A servo rotor has a steel core 50 mm long, built from 100 sheets, that carries two rows of eight magnets. Each magnet spans 42° and has an inner radius of 35.52 mm, glue included; they stand 45° apart. One row must sit 7.5° round from the other, to cancel cogging, and the magnets need locating while their glue sets. The shaft seat is 35.05 mm in diameter, with a keyway 5.97 mm wide whose floor lies 15.5 mm from the axis. The core carries the magnets' flux and 23.3 N m at up to 3000 rpm and 105 °C. With 12,000 rotors a year, that is 1.2 million sheets, and one tool should make them all.

At 1.2 million a year the sheet is stamped, from 0.5 mm electrical steel, and the stack is bonded.

The outside is 71 mm, which leaves 0.02 mm for glue under the magnets. The bore is 35 mm, so the core is shrunk on by 0.05 mm. A tab 5.9 mm wide reaches 1.5 mm inward into the keyway and clocks the sheet; it stops 0.5 mm above the keyway floor, so the bore alone centres the core.

Eight ribs stand in the 3° gaps between magnets. They are 2.7° wide, so each magnet is located to about 0.1 mm, and only 0.8 mm high, so they lead little flux from one magnet to the next.

The offset of the rows needs no second tool. The poles stand 3.75° to one side of the tab. Turned over, the same sheet has them 3.75° to the other side, and fifty sheets each way give the 7.5°.

The part in FreeCAD (millimetres):

```python
"""Rotor lamination. Ribs space the magnets. The poles stand half the row offset from the tab, so the rear row is the same sheet turned over."""

import math
import FreeCAD as App
import Part
from FreeCAD import Vector

CORE_SEAT_D = 35
SHEET_T = 0.5
POLES, ROW_OFFSET = 8, 7.5
CORE_D = 71
POLE_RIB_H, POLE_RIB_ARC, TAB_W, TAB_H = 0.8, 2.7, 5.9, 1.5


def polar(r, angle):
    return r * math.cos(math.radians(angle)), r * math.sin(math.radians(angle))


RIB_ANGLES = [ROW_OFFSET / 2 + 360 * (k + 0.5) / POLES for k in range(POLES)]

base = Vector(0, 0, -SHEET_T / 2)

ribs = []
for angle in RIB_ANGLES:
    corners = [Vector(*polar(CORE_D / 2 + POLE_RIB_H, angle + side * POLE_RIB_ARC / 2), base.z) for side in (-1, 1)]
    outline = Part.makePolygon([base, *corners, base])
    ribs.append(Part.Face(outline).extrude(Vector(0, 0, SHEET_T)))

lamination = Part.makeCylinder(CORE_D / 2, SHEET_T, base).multiFuse(ribs).removeSplitter()
lamination = lamination.cut(Part.makeCylinder(CORE_SEAT_D / 2, SHEET_T, base))
tab = Part.makeBox(2 * TAB_H, TAB_W, SHEET_T, Vector(CORE_SEAT_D / 2 - TAB_H, -TAB_W / 2, base.z))
lamination = lamination.fuse(tab).removeSplitter()

result = lamination
Part.show(result)
```
